Two posts at the back of a switchgear cell hold two of its busbars above the roof, each on two insulators with 72 mm feet and M12 threads, 250 and 450 mm above the cell's top; the feet sit 33 mm from the cell's back, in line with the rear face of the roof's upturned lip. In a short circuit the lower bar, 167 mm from the back, pulls each post with 800 N backwards and 600 N upwards. Below the top there is room between the side rail's inner face, 4 mm from the cell's side, and the cut end of the rear rail's top flange at 98.5 mm; that rail's web ends 4 mm from the back and its lower flange lies 98 mm down, a wall stands close behind, and 800 posts a year serve left and right. The neighbours have holes for 4.8 mm rivets: the rail's lower flange 18 mm from the back and the roof's lip 13 mm up, both 20 mm to either side of the post's middle, and the cell's side 19 mm from the back, 15 and 85 mm below the top. A gusset on the rail's top flange takes a rivet through the post's inner flange, 18 mm from the back and 30 mm up.

The backward pull alone makes 800 × 0.25 = 200 N m at the roof, and the lift adds 600 × 0.134 = 80 N m. Thin roof sheet can't hold that, so the post passes through the rear rail and stands on its lower flange. Over nearly 100 mm of depth, the 280 N m become a couple of about 2.9 kN. Rivets hold it at the foot, at the roof's lip, at the side and at the gusset.

It is a channel of 2 mm galvanised sheet S350GD, laser cut and folded, 94 mm wide to fill the room beside the side rail and 33 mm deep to meet the lip. Below the roof its edges are cut back by 4 mm to lie on the rail's web. That leaves a section modulus of 0.93 cm³, on which the 280 N m put about 300 N/mm², as pressure on the free edges. DX51D, the sheet of the cell's frame, has no guaranteed yield point, and a post made of it could buckle there in a short circuit. S350GD yields at no less than 350 N/mm². The posts are therefore cut from sheets of their own, apart from the frame's other parts.

The channel opens backwards, so the insulators' bolt heads stay inside it, clear of the wall. It ends 50 mm above the upper bolt, which backs the whole insulator foot. Both flanges have the same holes, so one part fits either side.

The model, in build123d:

```python
"""Upright, of galvanised steel S350GD. It reaches down through the rear rail, whose depth takes the busbars' moment in a fault. Origin: its middle, on the cell's top rear edge."""

from math import atan2, cos, degrees, radians, sin
from build123d import *

def polar(radius, angle, centre=(0, 0)):
    return centre[0] + radius * cos(radians(angle)), centre[1] + radius * sin(radians(angle))


def heading(a, b):
    return degrees(atan2(b[1] - a[1], b[0] - a[0]))


def row(count, pitch, middle=0):
    return [middle + (k - (count - 1) / 2) * pitch for k in range(count)]


def grid(us, vs):
    return [(u, v) for u in us for v in vs]


def both(*values):
    return [side * v for v in values for side in SIDES]


HEIGHT = 2000
SIDES = (-1, 1)
T = 2  # body sheet, and its inner bend radius
RIVET_HOLE = 4.9
CLEAR = {4: 4.5, 5: 5.5, 6: 6.6, 8: 9, 10: 11, 12: 13}
RAIL_H = 100
RAIL_ROW = 35  # rivet rows above and below a rail's middle
REAR_RIVETS_Y = (19, 54)
CROSS_FLANGE_HOLE = 18  # from the cell's back or front
GUSSET_RIVET = 30
UPRIGHT_W = 94
UPRIGHT_D = 33
UPRIGHT_H = 500
UPRIGHT_FOOT_X = 20
UPRIGHT_RIVET_Z = 13
BUSBAR_Z = (2250, 2450)
CUT = Mode.SUBTRACT


def at_x(x):
    """Sketch plane for (y, z)."""
    return Plane.YZ.offset(x)


def at_y(y):
    """Sketch plane for (x, z)."""
    return Plane.XZ.offset(-y)


def at_z(z):
    """Sketch plane for (x, y)."""
    return Plane.XY.offset(z)


def onward(plane):
    """Features run from their plane along the positive axis."""
    return Vector(*map(abs, plane.z_dir))


def outline(plane, corners):
    """A closed outline through corners (u, v), or (u, v, radius) where they are rounded; a negative radius is a chamfer."""
    with BuildSketch(plane) as sketch:
        Polygon(*[c[:2] for c in corners], align=None)
        for corner in corners:
            if len(corner) == 3:
                (fillet if corner[2] > 0 else chamfer)(sketch.vertices().sort_by_distance((*corner[:2], 0))[0], abs(corner[2]))
    return sketch.sketch


def folded(path, t=T, radius=None):
    """Corners of the section of a folded strip, whose metal lies to the left of the path."""
    radius = radius or t
    ways = [heading(a, b) for a, b in zip(path, path[1:])]
    face, back = [path[0]], [polar(t, ways[0] + 90, path[0])]
    for corner, before, after in zip(path[1:], ways, ways[1:]):
        turn = (after - before + 180) % 360 - 180
        face.append((*corner, radius + t * (turn > 0)))
        back.append((*polar(t / cos(radians(turn / 2)), before + turn / 2 + 90, corner), radius + t * (turn < 0)))
    return [*face, path[-1], polar(t, ways[-1] + 90, path[-1]), *reversed(back)]


def prism(plane, corners, length, mode=Mode.ADD):
    extrude(outline(plane, corners), length, dir=onward(plane), mode=mode)


def prism_across(corners, half, mode=Mode.ADD):
    """A section in (y, z) from x = -half to half."""
    prism(at_x(-half), corners, 2 * half, mode)


def rounds(plane, spots, d, length, mode=Mode.ADD):
    with BuildSketch(plane) as sketch:
        with Locations(*spots):
            Circle(d / 2)
    extrude(sketch.sketch, length, dir=onward(plane), mode=mode)


def holes(plane, spots, d, depth=T):
    rounds(plane, spots, d, depth, CUT)


def pads(plane, spots, wide, high, length, corner=0, mode=Mode.ADD):
    with BuildSketch(plane) as sketch:
        with Locations(*spots):
            RectangleRounded(wide, high, corner) if corner else Rectangle(wide, high)
    extrude(sketch.sketch, length, dir=onward(plane), mode=mode)


def block(xs, ys, zs, mode=Mode.ADD):
    pads(at_z(min(zs)), [(sum(xs) / 2, sum(ys) / 2)], abs(xs[1] - xs[0]), abs(ys[1] - ys[0]), abs(zs[1] - zs[0]), mode=mode)


half, deep, foot = UPRIGHT_W / 2, UPRIGHT_D, T - RAIL_H
with BuildPart() as upright:
    prism(at_z(foot + 5), folded([(half, 0), (half, deep), (-half, deep), (-half, 0)]), UPRIGHT_H - foot - 5)
    block(both(half), (0, 2 * T), (foot, 0), CUT)  # its edges lie on the rail's web
    prism_across(folded([(10, foot), (deep, foot), (deep, foot + 6)]), half - 6)
    holes(at_z(foot), grid(both(UPRIGHT_FOOT_X), [CROSS_FLANGE_HOLE]), RIVET_HOLE)
    holes(at_x(-half), grid([CROSS_FLANGE_HOLE], (GUSSET_RIVET / 2, GUSSET_RIVET)) + grid(REAR_RIVETS_Y[:1], row(2, 2 * RAIL_ROW, -RAIL_H / 2)), RIVET_HOLE, UPRIGHT_W)
    holes(at_y(deep - T), grid(both(UPRIGHT_FOOT_X), [UPRIGHT_RIVET_Z]), RIVET_HOLE)
    holes(at_y(deep - T), [(0, z - HEIGHT) for z in BUSBAR_Z], CLEAR[12])

result = upright.part
```
